Subject: number wheel for a four-digit mechanical counter, 150,000 a year (three in each pipette).

The wheels stack at 5.0 mm pitch, loose on a Ø1 steel axle. Take the wheel's lower face as z = 0. Each shows ten printed digits, 36° apart, through a window 4 mm wide. Once a turn it must move the next wheel by one digit, and hold it still otherwise.

The transfer is by PA6 pinions on a second Ø1 axle 5.6 mm away: module 0.4, eight teeth, 20°, profile shift +0.2, tip radius 2.03. The pinion that drives this wheel has all its teeth between z = -0.65 and 0.75. The pinion that this wheel drives starts at z = 3.5; up to z = 4.35 it has only every second tooth, above that all eight.

A turning hexagon, 8.1 mm across corners, stands 9 mm from the wheel's axis. Loads are friction only.

One digit is 36°, so a ring gear of 20 teeth moves two teeth per digit. It is 0.9 mm high and lies level with the driving pinion.

Above it the drum carries the digits. It is Ø9.4, which leaves 0.26 mm to the hexagon, and 2.5 mm high, which fits between the two pinions.

On top sits a locking rim of 4.29 mm radius. Two of the pinion's long teeth rest against it, so the next wheel cannot turn. A 14° notch opens the rim where two carry teeth stand; once a turn they move the pinion a quarter turn. These teeth are trimmed to 4.23 mm, inside the rim, so they pass the resting teeth.

Acetal slides well on steel and on the PA6 pinions, and moulds such teeth directly. A ring groove 3 mm deep thins the thick middle. The bore is 1.06 mm, and a small boss brings the height to 4.95 mm, leaving 0.05 mm of end play.

CAD program (build123d, mm):

```python
"""Digit wheel. Ring gear, drum, locking rim and two carry teeth; the units wheel is fast on the axle and has no ring gear."""

from math import acos, cos, pi, radians, sin, tan
from build123d import *

PIN_PRESS = 0.01
DRUM_R = 4.7
AXLE_D = 1
AXLE_PLAY = 0.06
RING_H, DRUM_H, RIM_H, SECTOR_H, THRUST = 0.9, 2.5, 0.7, 0.7, 0.15
RIM_R, SECTOR_R, RIM_NOTCH = 4.29, 4.23, 7  # the carry teeth stay inside the locking rim, and pass under the pinion's resting teeth
DIGIT_GEAR = (0.4, 20, -0.2, 0)


def spin(points, mode=Mode.ADD):
    """Revolves a profile of (radius, height) about Z."""
    with BuildSketch(Plane.XZ) as profile:
        with BuildLine():
            Polyline(*points, close=True)
        make_face()
    return revolve(profile.sketch, Axis.Z, mode=mode)


def pins(places, radius, start, end, taper=0, mode=Mode.ADD):
    """Upright round pins, or holes, that narrow from one height to another."""
    with BuildSketch(Plane.XY.offset(start)) as plan:
        with Locations(*places):
            Circle(radius)
    return extrude(plan.sketch, end - start, taper=taper, mode=mode)


def gear(module, teeth, shift, backlash, keep=None):
    """Involute teeth of 20 degrees with backlash; a gap lies on +X."""
    pitch, angle = module * teeth / 2, radians(20)
    base, root, tip = pitch * cos(angle), pitch + module * (shift - 1.15), pitch + module * (shift + 0.88)
    flank = []
    for r in (root, (root + tip) / 2, (root + 3 * tip) / 4, tip):
        roll = acos(min(base / r, 1))
        half = (pi / 2 + 2 * shift * tan(angle) - backlash) / teeth + tan(angle) - angle - tan(roll) + roll
        flank.append((r * cos(half), r * sin(half)))
    with BuildSketch() as tooth:
        with BuildLine():
            Spline(*flank)
            Polyline((tip * cos(half), 0), flank[-1])
            Polyline(flank[0], (root / 2, 0))
            mirror(about=Plane.XZ)
        make_face()
    with BuildSketch() as wheel:
        Circle(root + 0.02)
        with Locations(*[Rot(0, 0, (i + 0.5) * 360 / teeth) for i in keep or range(teeth)]):
            add(tooth.sketch)
    return wheel.sketch


units = False

top, notch = RING_H + DRUM_H + RIM_H + SECTOR_H, tan(radians(RIM_NOTCH))
with BuildPart() as wheel:
    if units:
        pins([(0, 0)], 3.4, 0, RING_H)
    else:
        extrude(gear(*DIGIT_GEAR), RING_H, (0, 0, 1))
    pins([(0, 0)], DRUM_R, RING_H, RING_H + DRUM_H)
    with BuildSketch(Plane.XY.offset(RING_H + DRUM_H)):
        Circle(RIM_R)
        Polygon((0, 0), (6, -6 * notch), (6, 6 * notch), align=None, mode=Mode.SUBTRACT)
    extrude(amount=RIM_H)
    with BuildSketch(Plane.XY.offset(RING_H + DRUM_H)):
        add(gear(*DIGIT_GEAR, keep=(-1, 0)))
        Circle(SECTOR_R, mode=Mode.INTERSECT)
    extrude(amount=RIM_H + SECTOR_H)
    spin([(1.5, top), (1.55, top - 3), (2.55, top - 3), (2.6, top)], Mode.SUBTRACT)
    pins([(0, 0)], 1.4, top, top + THRUST)
    pins([(0, 0)], AXLE_D / 2 - PIN_PRESS if units else (AXLE_D + AXLE_PLAY) / 2, 0, top + THRUST, mode=Mode.SUBTRACT)

result = wheel.part
```
